- Carries cold from an evaporator tube to the 1 mm stainless 304 skin of a plate that hardens wax blocks.
- Datum: x from the unit's centre line, y from its front.
- Skin: bonded flat on top, x ±236.5, y 34 to 298.
- Tube: copper, 7.94 mm, bedded in epoxy in the underside. Ten runs 44 mm apart, from x = 198 to -198. Bends of 22 mm radius join them, the first at the front; their centre lines reach y = 70 and 250. Both ends leave rearward.
- Six posts below, tapped M4: x = 0 and ±176, y = 100 and 220.
- A 3 mm probe enters from the rear at x = 88.
- Painted housing at x = ±238.5, y = 32 and y = 286 must stay free of dew.
- Cool 60 cassettes of 40 × 28 mm within 3 K, at 1500 W/m².
- A hand presses with 100 N, over 100 mm of edge at worst.
- 300 a year.

Evenness within 3 K decides the material. Aluminium 6061-T6 conducts about eleven times as well as stainless. At 8 mm thick, the metal midway between runs is only 1500 × 0.022² / (2 × 167 × 0.008) = 0.3 K warmer.

The 425 × 204 mm face cools 15 × 5 = 75 cassettes. It stops 24 mm inside the skin's sides and front, so only thin stainless leads on to the housing. That bare rim sees 100 × 24 / (100 × 1² / 6) = 144 MPa, below its yield of about 205 MPa.

It is milled from plate. The round-bottomed groove is 4 mm deep and takes half the tube, with 0.9 mm at each flank for epoxy. Above it 4 mm remains. Between posts, a 100 mm strip sees 100 × 176 / 4 / (100 × 4² / 6) = 17 MPa, which is little.

Six countersunk holes keep the screw heads under the skin. The 3.1 mm probe bore lies at mid-thickness between two runs, where no bend crosses it.

The model, in OpenSCAD:

```openscad
// Spreader.

$fn = 48;

W = 480;
T = 1.5;
PLATE_Z = 82;
RAIL_Y = 32;
APRON_Y = 286;
SCREW = 4;
CLEAR = 4.5;
SUNK_HEAD = 2.24;  // ISO 10642, in screw diameters
SKIN = 1;
GAP = 2;
PLATE_W = W - 2 * (T + GAP);
PLATE_Y = RAIL_Y + GAP;
RIM = 24;
SPREADER_T = 8;
SPREADER_W = PLATE_W - 2 * RIM;
SPREADER_Y = PLATE_Y + RIM;
SPREADER_END = APRON_Y - RIM;
SPREADER_Z = PLATE_Z - SKIN - SPREADER_T;
PROBE_X = 88;
PROBE_HOLE = 3.1;
PROBE_DEPTH = 26;
RUNS = 10;
RUN_PITCH = 44;
RUN_Y = [70, 250];
GROOVE_D = 10;
GROOVE_DEPTH = 4;
FEED_X = (RUNS - 1) * RUN_PITCH / 2;
TURN_R = RUN_PITCH / 2;
TURN_STEPS = 30;
ARC_STEPS = 14;
eps = 0.01;

POSTS = [for (x = [-1, 0, 1], y = [100, 220]) [x * 4 * RUN_PITCH, y]];
RUN_X = [for (i = [0 : RUNS - 1]) FEED_X - i * RUN_PITCH];

// Stations along the groove: [point, direction across the groove]
TURNS = [
    for (i = [0 : RUNS - 2], k = [0 : TURN_STEPS])
        let (
            side = i % 2 == 0 ? 1 : -1,
            a = -side * k * 180 / TURN_STEPS,
            u = [cos(a), sin(a)],
            centre = [RUN_X[i] - TURN_R, RUN_Y[i % 2] + side * TURN_R]
        )
        [centre + TURN_R * u, side * u]
];
GROOVE_LINE = concat(
    [[[FEED_X, SPREADER_END + GROOVE_D], [1, 0]]],
    TURNS,
    [[[-FEED_X, SPREADER_END + GROOVE_D], [-1, 0]]]
);

module spreader_block() {
    translate([-SPREADER_W / 2, SPREADER_Y, SPREADER_Z])
        cube([SPREADER_W, SPREADER_END - SPREADER_Y, SPREADER_T]);
}

// Upper half of a round bar, swept along the groove line
module groove() {
    n = ARC_STEPS + 1;
    last = len(GROOVE_LINE) - 1;

    points = [
        for (s = GROOVE_LINE, j = [0 : ARC_STEPS])
            let (
                a = j * 180 / ARC_STEPS,
                p = s[0] + GROOVE_D / 2 * cos(a) * s[1]
            )
            [p[0], p[1], GROOVE_D / 2 * sin(a)]
    ];
    sides = [
        for (i = [0 : last - 1], j = [0 : n - 1])
            let (a = i * n + j, b = i * n + (j + 1) % n)
            for (f = [[a, a + n, b + n], [a, b + n, b]]) f
    ];
    start = [for (j = [0 : n - 1]) j];
    end = [for (j = [n - 1 : -1 : 0]) last * n + j];

    polyhedron(points, concat([start], sides, [end]), convexity = 10);
}

// Countersunk clearance hole, its head flush with z = 0
module screw_hole() {
    head_r = SUNK_HEAD * SCREW / 2;
    rotate_extrude()
        polygon([
            [0, -SPREADER_T - eps],
            [CLEAR / 2, -SPREADER_T - eps],
            [CLEAR / 2, CLEAR / 2 - head_r],
            [head_r + eps, eps],
            [0, eps]
        ]);
}

module probe_hole() {
    translate([PROBE_X, SPREADER_END - PROBE_DEPTH, SPREADER_Z + SPREADER_T / 2])
        rotate([-90, 0, 0])
            cylinder(h = PROBE_DEPTH + eps, d = PROBE_HOLE);
}

module spreader() {
    difference() {
        spreader_block();
        translate([0, 0, SPREADER_Z + GROOVE_DEPTH - GROOVE_D / 2])
            groove();
        for (p = POSTS)
            translate([p[0], p[1], PLATE_Z - SKIN])
                screw_hole();
        probe_hole();
    }
}

spreader();
```
